- Environment: an electrical box at the foot of a palletizing robot, hosed down and dusty, IP67.
- Job: seal the box's lid.
- Lid: flat steel, 400 x 264 mm, corner radius 26.
- Box: the lid lies in a rebate with 0.5 mm of play all round. The mouth inside it is 356 x 220 mm with 8 mm corners, which leaves a flat land 22 mm wide.
- Sixteen M5 lid screws run 9 mm inside the lid's edge: five along each long side at 85 mm pitch, three along each short side at 85 mm pitch.
- Round each screw sits a steel spacer, 10 mm across and 2 mm high, which fixes the gap between lid and land.
- The lid comes off for service and must seal again.
- 1,000 a year.

The spacers set a 2 mm gap, whatever the screws' torque. A soft foam 3 mm thick, of closed cells, since open ones would soak water through, fills it with one third of squeeze. That makes up for an uneven land without bowing the 4 mm lid between screws, as solid rubber would at such a squeeze.

One closed frame is cut from sheet on a steel-rule die, so there's no joint to leak. It takes the lid's outline and the mouth's, and so lies on the full 22 mm land and locates itself in the rebate.

Its sixteen holes are 10.5 mm, a loose fit round the 10 mm spacers; any foam caught under a spacer would spoil the gap. Between each hole and the mouth 7.75 mm of foam runs on unbroken. The seal therefore lies inside the screws, and water that follows a thread stays outside the box.

The model, in FreeCAD:

```python
"""Lid gasket."""

import FreeCAD as App
import Part
from FreeCAD import Vector


def corners(x, y):
    return [(x, y), (-x, y), (-x, -y), (x, -y)]


LID = (400, 264)
LID_R = 26
LID_LAND = 22
LID_GASKET_T = 3
LID_SPACER = (5.3, 10, 0, 2)
LID_SCREWS = [*((x, s * (LID[1] / 2 - 9)) for s in (1, -1) for x in (-170, -85, 0, 85, 170)), *((s * (LID[0] / 2 - 9), y) for s in (1, -1) for y in (-85, 0, 85))]


def blank(shape, *holes):
    """A flat blank: an outline less round holes (diameter, points) and other openings."""
    openings = []
    for hole in holes:
        if isinstance(hole, tuple):
            for x, y in hole[1]:
                circle = Part.makeCircle(hole[0] / 2, Vector(x, y, 0))
                openings.append(Part.Face(Part.Wire(circle)))
        else:
            openings.append(hole)
    return shape.cut(openings).Faces[0]


def rectangle(w, h, r):
    arcs = [
        Part.makeCircle(r, Vector(x, y, 0), Vector(0, 0, 1), 90 * i, 90 * (i + 1))
        for i, (x, y) in enumerate(corners(w / 2 - r, h / 2 - r))
    ]
    edges = []
    for a, b in zip(arcs, arcs[1:] + arcs[:1]):
        edges += [a, Part.makeLine(a.valueAt(a.LastParameter), b.valueAt(b.FirstParameter))]
    return Part.Face(Part.Wire(edges))


BOX_MOUTH = (LID[0] - 2 * LID_LAND, LID[1] - 2 * LID_LAND, 8)


def lid_blank():
    return rectangle(*LID, LID_R)


def lid_gasket_blank():
    return blank(lid_blank(), (LID_SPACER[1] + 0.5, LID_SCREWS), rectangle(*BOX_MOUTH))


flat = lid_gasket_blank()
thickness = LID_GASKET_T

result = flat.extrude(Vector(0, 0, thickness))
Part.show(result)
```
